A crossed roller bearing of 90 × 130 × 16 mm carries the nut of a welding tool's feed screw. Its outer ring stands 0.4 mm out of its seat and has to be held down against an upward thrust of 15 kN at peak. Nothing may touch the inner ring or the rollers, which take up everything inside 118 mm.

Eight M6 threads lie on a 143 mm circle about the bearing, the first at 22.5°. A hexagonal post, 13 mm across flats, stands 74 mm from the centre at 180°. Each machine has two such feeds: on one the bearing lies in a pocket 168 mm across that widens on the post's side, and on the other in an open deck. That makes 80 pieces a year. At the pocket the threads lie in the body under the block, and the ring's screws alone hold that block down. The deck is bolted on top of it, so this ring also takes the other feed's 10 kN: 25 kN in all.

A flat ring does this job, so it is laser cut from 5 mm C45 and tumbled, with no machining. Its 118 mm hole leaves a 6 mm wide band bearing on the outer ring alone. Because that ring stands 0.4 mm proud, the screws clamp the bearing before the plate can touch the floor round it.

The ring in the pocket carries the most: its 25 kN put 3.1 kN on each of the eight screws. Between the bearing's band and the screw circle the plate bends over about 9.5 mm. Less the holes, 380 mm of circumference carries it: 25,000 × 9.5 / 380 × 6 / 5² = 150 MPa. With 0.4 mm of air under it, the ring also dishes as the screws are tightened, until its rim lands on the floor 18 mm outside the bearing: 210,000 × 0.4 / 18 × 2.5 / 71.5 = 163 MPa round the ring. The screws are therefore tightened to 6 kN each and no more, which still leaves 8 × 6 × 11.5 / 18 = 31 kN on the bearing. That is more than the thrust, and bends the plate by 150 × 31 / 25 = 186 MPa. The two stresses cross, and one stretches the face that the other squeezes, so together they make √(186² + 186 × 163 + 163²) = 302 MPa. Normalised C45 yields at 340, so it holds, but without much to spare.

The outside is 166 mm across and fits the pocket. On one side it bulges by 5 mm, to keep metal round a 16 mm hole for the post, whose corners measure 15 mm.

CAD program (CadQuery, mm):

```python
"""Retainer. Heights run up from the bearing's underside, so the ring lies on the bearing's top at z = 16."""

import math
import cadquery as cq

CLEARANCE = {3: 3.4, 4: 4.5, 5: 5.5, 6: 6.6, 8: 9, 10: 11, 12: 13.5, 16: 17.5, 20: 22}
BODY_PCD = 143
RING_SHOULDERS = (98, 118)
STANDOFF = (13, 25, 14)


def band(plane, r0, x1, r1):
    """The outline of a band drawn round a circle r0 at the origin and a circle r1 at (x1, 0), with x1 < 0."""
    c = (r0 - r1) / -x1
    s = math.sqrt(1 - c**2)
    return (
        plane.moveTo(-r0 * c, r0 * s)
        .threePointArc((r0, 0), (-r0 * c, -r0 * s))
        .lineTo(x1 - r1 * c, -r1 * s)
        .threePointArc((x1 - r1, 0), (x1 - r1 * c, r1 * s))
        .close()
    )


GUIDE_AT = (-74, 0)

ring = (
    band(cq.Workplane("XY", origin=(0, 0, 16)), 83, GUIDE_AT[0], 14)
    .extrude(21 - 16)
    .faces(">Z")
    .workplane(origin=(0, 0, 21))
    .hole(RING_SHOULDERS[1])
    .polarArray(BODY_PCD / 2, 22.5, 360, 8)
    .hole(CLEARANCE[6])
    .pushPoints([GUIDE_AT])
    .hole(STANDOFF[0] + 3)
)

result = ring
```
